A levelling rod on a palletizing robot needs a fixed lower pivot, high beside the turret. Any shift of that pivot tilts the load. Datum: the pivot axis, and the turret's mounting face for depths.

- Mounting face: four M10 threads, 73.3 and 137.3 mm behind the pivot, 294 and 358 mm below it. Two 6 mm dowels, 105.3 behind, 288 and 363 below.
- A ledge on the turret lies 374 mm below the pivot.
- Rod: moves in a plane 43 mm outward of the mounting face. Its ball is 25 wide, with a 10.5 mm spacer behind it.
- Pivot pin: 20 mm, put in from the turret side, with a 46 × 4 mm flange on three M4 screws on a 34 mm circle.
- Rod force up to 4.9 kN either way, at worst leaning 35° back from vertical.
- Quantity: 300 a year.

The pivot stands almost 300 mm above the nearest screws, so this is a tall cantilever that must not flex. I cast it in ductile iron, which lets the thickness follow the load, and mill only the foot, the eye and the screw seats.

The blade is widest at the foot and tapers toward the pivot. Just above the foot it is about 80 mm wide and sees 4.9 kN × 211 mm = 1,030 N m: some 65 MPa across its width, against a yield of 250 or more. The rod's offset adds sideways bending and twist, which a load test must confirm.

The foot is 18 mm thick. The blade grows to 32 mm at the eye, and a shallow panel in its outer face saves weight. The 58 mm eye is 38 mm long and ends 20 mm outward, where the spacer bears. A 48 mm recess sinks the pin's flange flush, and the pin has 34 mm of reamed bore. The dowels fix the pivot's place; the 11 mm screw holes only clamp.

CAD program (CadQuery, mm):

```python
"""Rod bracket. The pivot's axis runs along y through x = z = 0, with x forward and z up. The turret's mounting face is at y = -82, and outward is -y."""

import math
import cadquery as cq

SHOULDER_X, SHOULDER_Z = 150, 450
REAR_LEG, REAR_ANGLE = 260, 153.5  # from the robot's shoulder axis to the pivot: distance, and angle counted from +x
ROD_Y = -125  # the rod moves in this plane
STOCK = 3  # on cast faces that are machined
DRAFT = 1.5
LEAD_IN = 0.5
PITCH = {3: 0.5, 4: 0.7, 5: 0.8, 6: 1, 8: 1.25, 10: 1.5, 12: 1.75, 14: 2}
CLEAR = {3: 3.4, 4: 4.5, 5: 5.5, 6: 6.6, 8: 9, 10: 11, 12: 13.5, 14: 15.5}
DRILL_POINT = 140


def polar(r, angle):
    return r * math.cos(math.radians(angle)), r * math.sin(math.radians(angle))


def ring(d, count, start=0):
    """Points evenly spaced on a circle of diameter d."""
    return [polar(d / 2, start + 360 * k / count) for k in range(count)]


REAR_PIN = polar(REAR_LEG, REAR_ANGLE)


def near(y):
    """A workplane at y that faces outward, with x forward and z up."""
    return cq.Workplane("XZ", origin=(0, y, 0))


def turned(profile):
    """The (radius, y) outline revolved about the y axis."""
    return cq.Workplane("XY").polyline(profile).close().revolve(360, (0, 0), (0, 1))


def outline(points, radius):
    """A closed wire from corners (x, y) or (x, y, own radius)."""
    wire = cq.Wire.makePolygon([p[:2] for p in points], close=True)
    for x, y, *own in points:
        corner = min(wire.Vertices(), key=lambda v: math.hypot(v.X - x, v.Y - y))
        wire = wire.fillet2D(own[0] if own else radius, [corner])
    return wire


def drafted(wire, y, height, draft=DRAFT):
    """The outline raised outward from y (inward if the height is negative), narrowing by the draft."""
    end = wire.offset2D(-abs(height) * math.tan(math.radians(draft)), "intersection")[0]
    solid = cq.Solid.makeLoft([wire, end.moved(cq.Location((0, 0, height)))])
    return cq.Workplane(obj=solid.moved(cq.Location(near(y).plane)))


def boss(d, y, height, way):
    """A round cast boss, d across at its end."""
    root = d / 2 + height * math.tan(math.radians(DRAFT))
    return cq.Workplane(obj=cq.Solid.makeCone(root, d / 2, height, cq.Vector(0, y, 0), cq.Vector(0, way, 0)))


def drill_tip(r):
    return r / math.tan(math.radians(DRILL_POINT / 2))


DOWEL_D = 6
DOWEL_L = 14


def mirrored(points):
    """The same points, seen from the other side of their face."""
    return [(x, -y) for x, y in points]


BRACKET_Y = -82
BRACKET_T = 18
LEDGE_Z = 193
BRACKET_REAR, BRACKET_FRONT, BRACKET_KNEE = -231, -134, 288
BRACKET_SCREWS = [(x, z) for x in (-220, -156) for z in (208, 272)]
BRACKET_DOWELS = [(-188, 203), (-188, 278)]  # they clock the levelling linkage's fixed pivot
EYE_D = 58
EYE_RECESS = 48
PIN_D = 20
PIN_SCREWS = ring(34, 3, 30)
OUTER_PIN_Y = -68
BALL_W = 25
SHORT_SPACER = 10.5
BRACKET_AT = (SHOULDER_X + REAR_PIN[0], SHOULDER_Z + REAR_PIN[1])
BRACKET_PARTING, BRACKET_EYE = BRACKET_Y - BRACKET_T / 2, (ROD_Y + BALL_W / 2 + SHORT_SPACER, -64)


def on_bracket(points):
    return [(x - BRACKET_AT[0], z - BRACKET_AT[1]) for x, z in points]


# Casting
heel, toe, knee = on_bracket([(BRACKET_REAR, LEDGE_Z + 0.5), (BRACKET_FRONT, LEDGE_Z + 0.5), (BRACKET_FRONT, 308)])
blade = outline([heel, (*toe, 12), knee, (19, -4), (-21, 8), *on_bracket([(BRACKET_REAR, BRACKET_KNEE)])], 4)
panel = outline([*on_bracket([(BRACKET_REAR + 12, BRACKET_KNEE + 5), (BRACKET_FRONT - 9, BRACKET_KNEE + 5), (BRACKET_FRONT - 8, 311)]), (-3, -44), (-32, -33)], 6)
foot = outline(on_bracket([(BRACKET_REAR + 1, LEDGE_Z + 1.5), (BRACKET_FRONT - 1, LEDGE_Z + 1.5), (BRACKET_FRONT - 1, BRACKET_KNEE), (BRACKET_REAR + 1, BRACKET_KNEE)]), 12)

# the blade thickens toward the eye
thickness = (
    cq.Workplane("YZ")
    .polyline([(BRACKET_Y - 1, -400), (0, -400), (0, 40), (BRACKET_Y + 14, 40), (BRACKET_Y + 14, -25), (BRACKET_Y + 3, -85), (BRACKET_Y - 1, -230)])
    .close()
    .extrude(200, both=True)
)

bracket = (
    drafted(blade, BRACKET_PARTING, BRACKET_T / 2).faces("<Y").edges().fillet(2)
    .union(drafted(blade, BRACKET_PARTING, -(BRACKET_T / 2 + 15)))
    .cut(thickness)
    .cut(drafted(panel, BRACKET_Y - BRACKET_T, -5, 15).faces(">Y").edges().fillet(2.5))
    .union(drafted(foot, BRACKET_Y - 2, -(2 + STOCK), 5))
    .union(boss(EYE_D, BRACKET_PARTING, BRACKET_PARTING - BRACKET_EYE[0] + STOCK, -1).faces("<Y").edges().fillet(2))
    .union(boss(EYE_D - 0.8, BRACKET_PARTING, BRACKET_EYE[1] - BRACKET_PARTING, 1).faces(">Y").edges().fillet(3))
)

# Foot and spacer face
bracket = bracket.cut(near(BRACKET_Y).center(*on_bracket([(-180, 238)])[0]).rect(150, 150).extrude(-STOCK))
bracket = bracket.cut(near(BRACKET_EYE[0]).circle(EYE_D / 2 + 2).extrude(STOCK))

# Pin recess and bore
bore_end = BRACKET_EYE[0] - STOCK - 1
bracket = bracket.cut(turned([
    (0, BRACKET_EYE[1]),
    (EYE_RECESS / 2, BRACKET_EYE[1]),
    (EYE_RECESS / 2, OUTER_PIN_Y),
    (PIN_D / 2 + LEAD_IN, OUTER_PIN_Y),
    (PIN_D / 2, OUTER_PIN_Y - LEAD_IN),
    (PIN_D / 2, bore_end),
    (0, bore_end),
]))

# Pin screws, M4
core = round(4 - PITCH[4] + 0.01, 1) / 2
thread_end = OUTER_PIN_Y - 10
drill_end = thread_end - 3.5 * PITCH[4]
tapped = turned([
    (0, OUTER_PIN_Y + 1),
    (2, OUTER_PIN_Y + 1),
    (2, thread_end),
    (core, thread_end),
    (core, drill_end),
    (0, drill_end - drill_tip(core)),
])
for x, z in mirrored(PIN_SCREWS):
    bracket = bracket.cut(tapped.translate((x, 0, z)))

# Screw holes and their spot faces
screws = on_bracket(BRACKET_SCREWS)
bracket = bracket.cut(near(BRACKET_Y).pushPoints(screws).circle(CLEAR[10] / 2).extrude(BRACKET_T + 1))
bracket = bracket.cut(near(BRACKET_Y - BRACKET_T + 1.5).pushPoints(screws).circle(10).extrude(2.5))

# Dowels
core = (DOWEL_D - 0.15) / 2
ream_end = BRACKET_Y - (DOWEL_L / 2 + 0.5) - 1.5
reamed = turned([
    (0, BRACKET_Y + 1),
    (DOWEL_D / 2 + LEAD_IN, BRACKET_Y + 1),
    (DOWEL_D / 2 + LEAD_IN, BRACKET_Y),
    (DOWEL_D / 2, BRACKET_Y - LEAD_IN),
    (DOWEL_D / 2, ream_end),
    (core, ream_end),
    (0, ream_end - drill_tip(core)),
])
for x, z in on_bracket(BRACKET_DOWELS):
    bracket = bracket.cut(reamed.translate((x, 0, z)))

result = bracket
```
